One of two grease ports on a bearing block stays closed, and its closure can swap places with the grease nipple at the other end. The port is an M6 x 0.75 thread through an 8 mm plastic cap; a grease groove 0.7 mm deep in the cap's inner face must stay open. In front of the cap lie a 1 mm steel plate and a 0.5 mm scraper sheet, both with 6.4 mm holes, which the closure also clamps from a sunk seat of 4.4 mm radius. Toward the rail, the sheet's raised rim cuts into this seat 4.14 mm from the port's axis, with a bend of 0.3 mm radius at its foot; the sheet is set on the rail with 0.15 mm of play each way. A locking sealant seals its thread. It is tightened to about 0.5 N m with a hexagon key, holds grease at up to 5 bar and is exposed to chips and coolant mist. 100,000 are made a year.

Clamping the sheets takes a head, and at this volume a headed screw with a rolled thread wastes almost no steel. C10C is soft enough to head and to take the socket; it is blackened afterwards.

The head is 8 mm across and 2.8 mm high. It has 0.4 mm of room in the seat at the sides, but only 0.14 mm toward the rim, whose bend starts 3.95 mm from the axis. A sharp edge, at 4 mm, would stand on the bend, by 0.05 mm with the sheet in the middle of its play and by 0.2 mm when it is set high, and would clamp unevenly. A 0.3 mm chamfer on the underside therefore ends the bearing face at 3.7 mm, which clears the bend by 0.1 mm even with the sheet set high. The 4 mm hexagon socket is 1.8 mm deep with a shallow cone below, and lies wholly within the head, so the neck keeps its full section.

Under the head the shank is 8 mm long. The plate and sheet use 1.5 mm of it and 6.5 mm enter the cap. That gives a long grip in soft plastic, while the tip stops 1.5 mm short of the inner face and leaves the grease groove open.

A 5.5 mm neck gives the rolled thread its run-out, and a 0.5 mm chamfer leads the tip in. It brings the tip to 5 mm; a chamfer of 0.2 mm would leave it 5.6 mm across, too wide for the 5.19 mm bore of the port's thread.

CAD program (build123d, mm):

```python
"""Port plug."""

from build123d import *

LEAD_IN = 0.5  # chamfer on the plug's tip, which must enter the port's 5.19 mm bore
PORT_D = 6
PORT_PITCH = 0.75
PLUG_HEAD_D, PLUG_TOP_D, PLUG_HEAD_H, PLUG_RIM_H, PLUG_L = 8, 5.4, 2.8, 1, 8
PLUG_KEY, PLUG_SOCKET, PLUG_KEY_DEEP, PLUG_KEY_POINT = 4, 4.05, 1.8, 0.8
PLUG_NECK_D = 5.5  # under the head, where the rolled thread runs out
PLUG_EDGE = 0.3  # chamfer under the head, clear of the bend at the foot of the sheet's rim


def plug_profile():
    """Half the section of the headed plug, with the socket's cone; the head bears on height 0."""
    r, key_r, key_floor = PLUG_NECK_D / 2, PLUG_KEY / 2, PLUG_HEAD_H - PLUG_KEY_DEEP
    rim, crown = (PLUG_HEAD_D / 2, PLUG_RIM_H), (PLUG_TOP_D / 2, PLUG_HEAD_H)
    core_end = LEAD_IN - PLUG_L  # the core stops above the tip's chamfer, or it would fill it out
    with BuildSketch() as profile:
        with BuildLine():
            Polyline(crown, (key_r, PLUG_HEAD_H), (key_r, key_floor), (0, key_floor - PLUG_KEY_POINT),
                     (0, core_end), (r, core_end), (r, 0), (rim[0] - PLUG_EDGE, 0), (rim[0], PLUG_EDGE), rim)
            RadiusArc(rim, crown, -rim[0])
        make_face()
    return profile.sketch


with BuildPart() as plug:
    with BuildSketch(Plane.XY.offset(-PLUG_L)):
        Circle(PORT_D / 2)
    extrude(amount=PLUG_L - PORT_PITCH)
    chamfer(plug.edges().group_by(Axis.Z)[0], LEAD_IN)
    with BuildSketch(Plane.XZ):
        add(plug_profile())
    revolve(axis=Axis.Z)
    with BuildSketch(Plane.XY.offset(PLUG_HEAD_H)):
        RegularPolygon(PLUG_SOCKET / 2, 6, major_radius=False)
    extrude(amount=-PLUG_KEY_DEEP, mode=Mode.SUBTRACT)

result = plug.part
```
